Background: in a stacker's mast, two lifting chains end on the fixed frame beside the lift cylinder. One part must hold them and keep the cylinder from falling over. Positions are from the cylinder axis, right and toward the forks positive.

- Mounting face: a steel bulkhead at -88 mm.
- Barrel: 60 mm diameter. It must be free to follow the mast by 3 mm all round.
- Chain anchors: M16 bolts at ±82, -50, pulling up with 15.4 kN together, or all on one if the other chain is slack.
- A sensor cable with an M12 plug, up to 20 mm across, passes at 114, -50. Its tensioner screws in beside it at 142, -50, thread M16 x 1.5.
- Moving parts pass 139 to the left, and outside ±54 from +25 rearward.
- Indoors; 300 a year.

Everything lies in one level plane, so a single plate does the job: S355, 25 thick, laser-cut, drilled and welded to the bulkhead along its front edge.

The chains pull 38 mm from that edge, which gives 15.4 kN x 38 mm = 585 N m. Over the full 292 mm width this is 19 MPa. If one chain takes everything and only 100 mm of width helps, it is 56 MPa.

Around the barrel the plate becomes a ring of 88 outside and 66 inside, which leaves the 3 mm of play. The left edge stops at 132, 7 mm short of the moving parts. The right edge runs to 160 to hold the tensioner's thread. Anchor holes are 17.5 and the cable hole is 22, so the plug goes through without being taken off its lead. Behind the anchors the edge lies just over 30 mm from their centres, which leaves a seat for the nuts.

CAD program (build123d, mm):

```python
"""Cylinder bracket. The cylinder axis stands at x = 0, y = -112; +y points toward the forks, and z = 0 is the plate's underside."""

from build123d import *

SIDES = (1, -1)
UP = (0, 0, 1)
RIGHT = (1, 0, 0)
REAR = (0, 1, 0)
CLEAR = {3: 3.4, 4: 4.5, 5: 5.5, 6: 6.6, 8: 9, 10: 11, 12: 13.5, 16: 17.5}  # ISO 273 medium
PLUG_BUSH = (22, 16)
BULKHEAD_Y = -220
BULKHEAD_T = 20
MAST_FRONT = BULKHEAD_Y + BULKHEAD_T
CLIP_GROOVE_W = 1.6
SHIM_T = 2
CYLINDER_Y = -112
BARREL_D = 60
STAY_D, STAY_PLAY = 88, 3  # the bracket's ring only keeps the barrel from falling over, and lets it follow the mast
CROSSHEAD_W = 120
SHEAVE_PITCH_D = 100
SHEAVE_W = 40
CHAIN_X = CROSSHEAD_W / 2 + SHIM_T + SHEAVE_W / 2
CHAIN_FRONT = CYLINDER_Y - SHEAVE_PITCH_D / 2
PULLEY_W = 20
TENSIONER_THREAD = 16
PULLEY_X = CHAIN_X + SHEAVE_W / 2 + CLIP_GROOVE_W + 0.4
FORK_CABLE_X, TENSIONER_ARM = PULLEY_X + PULLEY_W / 2, 28  # the tensioner stands beside the cable
TENSIONER_X = FORK_CABLE_X + TENSIONER_ARM
BRACKET_X = (-132, 160)
LUG_T = 25
LOW = (Align.CENTER, Align.CENTER, Align.MIN)


def at(point, axis=UP, x=None):
    """The place whose z runs along axis."""
    return Plane(origin=point, x_dir=x or (REAR if abs(axis[0]) > 0.9 else RIGHT), z_dir=axis).location


def outline(points, mode=Mode.ADD):
    """A polygon in the open sketch, whichever way round its points run."""
    area = sum(a[0] * b[1] - b[0] * a[1] for a, b in zip(points, [*points[1:], points[0]]))
    Polygon(*(points if area > 0 else points[::-1]), align=None, mode=mode)


def bosses(points, axis, d, length, mode=Mode.ADD):
    with Locations(*[at(p, axis) for p in points]):
        Cylinder(d / 2, length, align=LOW, mode=mode)


def holes(points, axis, d, depth):
    bosses(points, axis, d, depth, Mode.SUBTRACT)


with BuildPart() as bracket:
    with BuildSketch():
        (left, right), rear = BRACKET_X, CHAIN_FRONT + 25
        outline([(right, MAST_FRONT), (right, rear), (36, CYLINDER_Y - 12), (-36, CYLINDER_Y - 12), (left, rear), (left, MAST_FRONT)])
        with Locations((0, CYLINDER_Y)):
            Circle(STAY_D / 2)
            Circle(BARREL_D / 2 + STAY_PLAY, mode=Mode.SUBTRACT)
    extrude(amount=LUG_T)
    holes([(s * CHAIN_X, CHAIN_FRONT, 0) for s in SIDES], UP, CLEAR[16], LUG_T)
    holes([(FORK_CABLE_X, CHAIN_FRONT, 0)], UP, PLUG_BUSH[0], LUG_T)  # passes the fork cable's plug
    holes([(TENSIONER_X, CHAIN_FRONT, 0)], UP, TENSIONER_THREAD, LUG_T)

result = bracket.part
```
